In a robot arm's shoulder, three aluminium plates stand in a row on one M4 screw. One of these parts fills each of the two gaps and keeps the plates in line.

- Each gap is 8.8 mm, measured face to face.
- Every plate has a reamed 6 mm hole with a 0.3 mm lead-in on one face. In the first plate it is 3 mm deep. The other two are 5 mm thick, and the hole goes right through. The middle one is shared by a part from each side; the last one also takes, from its far side, the 2.2 mm spigot of the threaded post that the screw is driven into.
- The screw clamps the row with 2.2 kN.
- In one gap, a rubber buffer of 8.05 mm bore and 8 mm length is bonded round the part. The arm presses on it with about 100 N at its end stop.
- Two per robot, 2,000 a year.

The plates must be spaced and centred at once, so one turned piece does both: an 8 mm body, 8.8 mm long, with a spigot at each end.

The spigots are 5.97 mm for the 6 mm holes and 2.2 mm long. In each 5 mm plate two spigots meet with 0.6 mm left between, so the shoulders always seat first. The 4.2 mm bore passes the M4 screw and leaves a spigot wall of only 0.9 mm. That speaks for steel, and free-cutting steel turns quickly.

Outside the lead-in, a shoulder bears on 16 mm² of aluminium. 2.2 kN gives 137 MPa, which 6061-T6 carries. The 8 mm body also suits the buffer's bore, so the same piece serves both gaps.

The model, in FreeCAD:

```python
"""Anchor sleeve."""

import FreeCAD as App
import Part
from FreeCAD import Vector

LEAD = 0.3  # lead-in chamfer
PILOT_L = 2.2
PILOT_PLAY = 0.03
CHEEK_IN = 30
TIE_D = 8
TIE_PILOT = 6
LINK_T = 5
LINK_GAP = 1.2
LINK_STEP = LINK_T + LINK_GAP
REAR_LINK_X = -15
ANCHOR_X = REAR_LINK_X - LINK_STEP
ANCHOR_SLEEVE = CHEEK_IN + ANCHOR_X


def turn(*profile):
    """Revolves the (diameter, z) profile about z."""
    points = [Vector(d / 2, 0, z) for d, z in profile]
    face = Part.Face(Part.makePolygon(points + points[:1]))
    return face.revolve(Vector(0, 0, 0), Vector(0, 0, 1), 360)


def bar_end(d, pilot=0, z=0, way=-1, reach=PILOT_L):
    """A bar's end at z, from its tip inward: a chamfer, or a spigot for a seat of that diameter."""
    fit = pilot - PILOT_PLAY
    steps = [(fit - 2 * LEAD, reach), (fit, reach - LEAD), (fit, 0), (d, 0)] if pilot else [(d - 2 * LEAD, 0), (d, -LEAD)]
    return [(across, z + way * out) for across, out in steps]


def bar_ends(d, length, low=0, high=0, reach=PILOT_L):
    """Both ends of a bar that is that long between its shoulders; low and high are the seats of its spigots."""
    return bar_end(d, low, reach=reach), bar_end(d, high, length, 1, reach)


ANCHOR_SLEEVE_ENDS, ANCHOR_SLEEVE_BORE = bar_ends(TIE_D, ANCHOR_SLEEVE, TIE_PILOT, TIE_PILOT), 4.2

low, high = ANCHOR_SLEEVE_ENDS
sleeve = turn((ANCHOR_SLEEVE_BORE, low[0][1]), *low, *high[::-1], (ANCHOR_SLEEVE_BORE, high[0][1]))

result = sleeve
Part.show(result)
```
